A shear's blade arm swings on a shaft that stands still and also carries the hold-down beam on its front end. Positions run along the shaft's axis, to the rear from the cut plane, in mm.
- Hold-down beam: a fork 36 wide, with level jaws, from −54 to −16; it brings up to 0.76 kNm of torque.
- Front needle thrust bearing: 65 x 90, 5 high, its front face at 7.1. The arm's hub starts at 12.1.
- Arm bushes: bore 55, closing by 0.04 when pressed in, between 14 and 124.
- Rear needle thrust bearing: 75 x 100, 6 high, from 116.1 to 122.1, between the hub and the housing.
- Housing: bore 45 H7 from 127 to 193, with a keyway at the top for a 14 x 9 x 56 key centred at 158.
- Behind the housing: disc spring 80 x 41 x 5, washer and two thin M36 x 1.5 nuts, 18 high each. They clamp the hub with 29 kN.
- Radial load 5.1 kN at the cut plane; side thrust 1.3 kN at 1110 from the axis.

The side thrust governs: 1.3 kN x 1.11 m tilts the hub with 1.44 kNm. If the collar passed all of it to the shaft, the run-out groove before the housing, 44.4 across, would see about 170 MPa from it, and some 200 with the radial load and the clamping pull. Tempered 42CrMo4 carries that with plenty in hand.

The shaft is turned from bar, its flats and keyseat are milled, and journal and seat are ground in one holding, so that they run true to each other.

A collar 92 across and 14 thick backs the front thrust bearing. A step of 64.9, 6 long, centres the bearing and reaches 1 mm into the hub, so that no race can drop off. The journal is 54.92 and the housing seat 44.97. A pilot of 40.4 centres the disc spring. The flats are 35.94 apart and 39 long, 1 more than the fork. Ground shoulders have run-outs of radius 1.5.

The part in FreeCAD (millimetres):

```python
"""Pivot shaft. Along z, which points to the rear; z = 0 at the cut line, and y points down. It stands still, and its flats carry the hold-down."""

import math

import FreeCAD as App
import Part
from FreeCAD import Vector

BLADE_T = 12
BLADE_GAP = 0.1  # between the two blades
ARM_Y = BLADE_GAP + BLADE_T  # its front face, on which the blade lies
HUB_L = 104
SHAFT_NOSE_D, SHAFT_FLATS = 56, 36
COLLAR_D, COLLAR_T, JOURNAL_D, SHAFT_SEAT_D, SHAFT_THREAD = 92, 14, 55, 45, 36
FRONT_THRUST = (65, 90, 5)
REAR_THRUST = (75, 100, 6)
COLLAR_STEP_D = FRONT_THRUST[0] - 0.1
COLLAR_STEP_L = FRONT_THRUST[2] + 1
DISC_T = 5
DISC_PILOT_D = 40.4
DISC_PILOT_L = 7
JOURNAL_PLAY = 0.08
SHAFT_SEAT_PLAY, FLATS_PLAY = 0.03, 0.06
COLLAR_FACE, HOUSING_FACE = ARM_Y - FRONT_THRUST[2], ARM_Y + HUB_L + REAR_THRUST[2]
KEY_W, KEY_H, KEY_L, KEY_DEEP, KEY_Y = 14, 9, 56, 5.5, 158  # DIN 6885 A
HOUSING_REAR = 193
THREAD_SHOULDER = HOUSING_REAR + DISC_T - 1
SHAFT_END = 244
BEAM_FRONT = -54
BEAM_ROOT_T = 38
FORK_PLAY = 1  # between the beam and the shoulder of the flats
FINE_PITCH = 1.5  # of M36
UNDERCUT_R, UNDERCUT_DEEP, UNDERCUT_L = 1.5, 0.3, 3.5  # at ground shoulders, after DIN 509 E
RELIEF_W = 3  # at the end of a thread


def outline(*corners):
    """A face in the YZ plane from corners (r, z); a square corner (r, z, radius) is rounded. The first and last are sharp."""
    points = [Vector(0, corner[0], corner[1]) for corner in corners]
    edges = []
    at = points[-1]
    for i, corner in enumerate(corners):
        p = points[i]
        if len(corner) == 3:
            radius = corner[2]
            u = (points[i - 1] - p).normalize()
            v = (points[i + 1] - p).normalize()
            start, end = p + u * radius, p + v * radius
            middle = p + (u + v) * (radius * (1 - math.sqrt(0.5)))
            edges.append(Part.LineSegment(at, start).toShape())
            edges.append(Part.Arc(start, middle, end).toShape())
            at = end
        else:
            edges.append(Part.LineSegment(at, p).toShape())
            at = p
    return Part.Face(Part.Wire(edges))


def thread_relief(d, pitch, start):
    """The corners of the groove into which an outside thread on the z axis runs out."""
    r = d / 2 - 0.75 * pitch
    return [(r, start), (r, start + RELIEF_W), (d / 2, start + RELIEF_W)]


def undercut(r, z):
    """The corners of the run-out for a grinding wheel, from a shoulder at z onto the radius r."""
    return [(r - UNDERCUT_DEEP, z, UNDERCUT_R), (r - UNDERCUT_DEEP, z + UNDERCUT_L - 1), (r, z + UNDERCUT_L)]


nose, journal, seat, thread = SHAFT_NOSE_D / 2, (JOURNAL_D - JOURNAL_PLAY) / 2, (SHAFT_SEAT_D - SHAFT_SEAT_PLAY) / 2, SHAFT_THREAD / 2
pilot, step, root = DISC_PILOT_D / 2, THREAD_SHOULDER - DISC_PILOT_L, COLLAR_FACE + COLLAR_STEP_L
profile = outline((0, BEAM_FRONT), (nose - 1, BEAM_FRONT), (nose, BEAM_FRONT + 1), (nose, COLLAR_FACE - COLLAR_T, 3),
                  (COLLAR_D / 2, COLLAR_FACE - COLLAR_T), (COLLAR_D / 2, COLLAR_FACE),
                  (COLLAR_STEP_D / 2, COLLAR_FACE), (COLLAR_STEP_D / 2, root - 0.5), (COLLAR_STEP_D / 2 - 0.5, root), *undercut(journal, root),
                  (journal, HOUSING_FACE), (journal - 1, HOUSING_FACE + 1), *undercut(seat, HOUSING_FACE + 1),
                  (seat, step - 1), (seat - 1, step), (pilot, step), (pilot, THREAD_SHOULDER),
                  *thread_relief(SHAFT_THREAD, FINE_PITCH, THREAD_SHOULDER),
                  (thread, SHAFT_END - 1.5), (thread - 1.5, SHAFT_END), (0, SHAFT_END))
shaft = profile.revolve(Vector(0, 0, 0), Vector(0, 0, 1), 360)

# the flats; the blocks stand 1 over the nose
flat = (SHAFT_FLATS - FLATS_PLAY) / 2
for y in (-nose - 1, flat):
    shaft = shaft.cut(Part.makeBox(2 * nose + 2, nose + 1 - flat, BEAM_ROOT_T + FORK_PLAY + 1, Vector(-nose - 1, y, BEAM_FRONT - 1)))

# the keyway
key_r, key_floor = KEY_W / 2, KEY_DEEP - SHAFT_SEAT_D / 2
z0, z1 = KEY_Y - KEY_L / 2 + key_r, KEY_Y + KEY_L / 2 - key_r
a, b = Vector(-key_r, key_floor, z0), Vector(key_r, key_floor, z0)
c, d = Vector(key_r, key_floor, z1), Vector(-key_r, key_floor, z1)
slot = Part.Wire([
    Part.Arc(a, Vector(0, key_floor, z0 - key_r), b).toShape(),
    Part.LineSegment(b, c).toShape(),
    Part.Arc(c, Vector(0, key_floor, z1 + key_r), d).toShape(),
    Part.LineSegment(d, a).toShape(),
])
shaft = shaft.cut(Part.Face(slot).extrude(Vector(0, -KEY_H, 0)))

result = shaft
Part.show(result)
```
